A forklift's lift cylinder stands on a foot plate and is almost 1.9 m tall. Near its top it needs something to keep it from swaying, while leaving it free to move lengthwise so that the foot alone carries the 45 kN thrust. The barrel is 70 mm in diameter. A bracket strip 25 mm wide comes up beside it from a cross tie and holds this part. On the fork side, a moving mast section passes 47.8 mm from the cylinder's axis. Allow 1% of the thrust, about 0.5 kN, as side load.

The barrel has to be held sideways and nowhere else, which a loose ring does. A bore of 70.6 mm leaves 0.3 mm all round, enough to slide and too little to sway noticeably. A clamp would grip the barrel and pass thrust into the cross tie.

With 76.2 mm outside, the wall is 2.8 mm and the moving mast section clears the ring by 9.7 mm. Its 48 mm of length gives the bracket strip a good run of weld and spreads the 0.5 kN over the barrel. I saw it from 76.1 x 4 S235 tube and turn the bore out to 70.6, because a tube's bore as rolled can be off by more than the 0.6 mm of play across the barrel, and its weld seam stands proud inside. There is no hole, split or thread to make.

The part in CadQuery (millimetres):

```python
"""Ram band. Steadies a barrel and leaves it free along its axis, so that the foot plate alone carries it."""

import cadquery as cq

BAND_OD = 76.2
BAND_BORE = 70.6
BAND_Z = (1738, 1786)

width = BAND_Z[1] - BAND_Z[0]

result = cq.Workplane("XY").circle(BAND_OD / 2).circle(BAND_BORE / 2).extrude(width)
```
